Inside a machine, a sheet partition separates the electrical cabinet from a greasy lift. Mechanics need a way through it a few times a year, and between visits it must be shut against dust.

- The partition's window is 260 wide and 610 high, with corners of radius 10.
- M4 press-in nuts sit in the partition beside the window, four on each side: 141 from the window's middle line, at 90 and 270 above and below its centre.
- The partition is 387 wide between the cabinet's walls.
- The part is lifted out by one person through the cabinet's door, which leaves 819 of height.
- No load but its own weight; dry side, no weather. Yearly: 200.

Nobody sees this plate, and it stays dry, so it is cut from galvanised sheet and needs no paint. At 1.5 mm it weighs 2.3 kg, which one hand can hold while the other turns the screws.

It measures 304 x 654 and so laps the window by 22 all round. The screws run down the middle of that lap, 11 from the plate's edge and 11 from the window. Eight 4.5 holes match the nuts.

Top and bottom have no screws. Between the two rows the sheet spans 282, and the lap of 22 keeps dust back there without a seal. The corners are rounded to 5, because the plate is carried past wires on its way out. At 654 high it passes the door upright.

CAD program (build123d, mm):

```python
"""Hatch. Behind the cabinet's door: it opens on the lift's rails, runners and upper limit switch, and on the rear screws of the sheet cover round the lift.
Drawn where it stands in the machine, with z = 0 on the floor: the window's centre is at x = 0, z = 645, and the plate lies on the partition's cabinet side, from y = 129.5 to 131"""

from collections import namedtuple
from itertools import groupby
from build123d import *

LEAD_IN = 0.5  # chamfer at the mouth of a seat
SHEET = 1.5
JOINT_Y = 128
HATCH_AT, HATCH_SIZE, HATCH_LAP = (0, 645), (260, 610), 22  # way to the lift through the partition
PITCH = {2.5: 0.45, 3: 0.5, 4: 0.7, 5: 0.8, 6: 1, 8: 1.25, 10: 1.5, 12: 1.75, 16: 2, 22: 1.5, 32: 1.5}
CORE = {2.5: 2.05, 3: 2.5, 4: 3.3, 5: 4.2, 6: 5, 8: 6.8, 10: 8.5, 12: 10.2, 16: 14, 22: 20.5}
CLEAR = {2.5: 2.9, 3: 3.4, 4: 4.5, 5: 5.5, 6: 6.6, 8: 9, 10: 11, 12: 13.5}
Y = Vector(0, 1, 0)
Z = Vector(0, 0, 1)
DOWN = (Align.CENTER, Align.CENTER, Align.MAX)
Bore = namedtuple("Bore", "kind at way d depth")  # kind: drill, spot (flat floor), sink, ream, tap (blind), thread (through), fine (through)


def facing(origin, way):
    """An upright plane that looks that way, with its y upward."""
    return Plane(origin, Z.cross(way), way)


def grid(w, h, at=(0, 0), nx=2, ny=2):
    return [(at[0] + w * (i - (nx - 1) / 2), at[1] + h * (k - (ny - 1) / 2)) for i in range(nx) for k in range(ny)]


def bores(kind, plane, points, d, depth):
    return [Bore(kind, plane.from_local_coords((x, y, 0)), -plane.z_dir, d, depth) for x, y in points]


def drill(holes):
    """Cuts holes into the part that is being built. Threads are plain; a blind one has the tap's run-out under it."""
    for (kind, d, depth), some in groupby(holes, lambda h: (h.kind, h.d, h.depth)):
        with Locations([Plane(h.at, z_dir=-h.way).location for h in some]):
            if kind == "sink":
                Cone(d / 2 - depth, d / 2, depth, align=DOWN, mode=Mode.SUBTRACT)
            else:
                Cylinder(d / 2, depth, align=DOWN, mode=Mode.SUBTRACT)
            if kind == "tap":
                Cylinder(CORE[d] / 2, depth + 2 * PITCH[d], align=DOWN, mode=Mode.SUBTRACT)
            if kind == "ream":
                Cone(d / 2 - LEAD_IN, d / 2 + LEAD_IN, 2 * LEAD_IN, align=DOWN, mode=Mode.SUBTRACT)


def about(middle, size):
    return middle - size / 2, middle + size / 2


def plate(plane, outline, t, holes=(), windows=(), r=0):
    """A flat piece: its outline, with corners of radius r, less windows (middle, width, height, radius) and holes."""
    with BuildPart() as piece:
        with BuildSketch(plane) as flat:
            Polygon(*outline, align=None)
            if r:
                fillet(flat.vertices(), r)
            for middle, w, h, corner in windows:
                with Locations(middle):
                    RectangleRounded(w, h, corner, mode=Mode.SUBTRACT)
        extrude(amount=t, dir=plane.z_dir)
        drill(holes)
    return piece.part


def oblong(xs, ys):
    return [(xs[0], ys[0]), (xs[1], ys[0]), (xs[1], ys[1]), (xs[0], ys[1])]


PARTITION = facing((0, JOINT_Y, 0), -Y)
HATCH = PARTITION.offset(-2 * SHEET)
HATCH_SCREWS = grid(HATCH_SIZE[0] + HATCH_LAP, 180, HATCH_AT, ny=4)

outline = oblong(*(about(middle, size + 2 * HATCH_LAP) for middle, size in zip(HATCH_AT, HATCH_SIZE)))

result = plate(HATCH, outline, SHEET, bores("drill", HATCH.offset(SHEET), HATCH_SCREWS, CLEAR[4], SHEET), r=5)
```
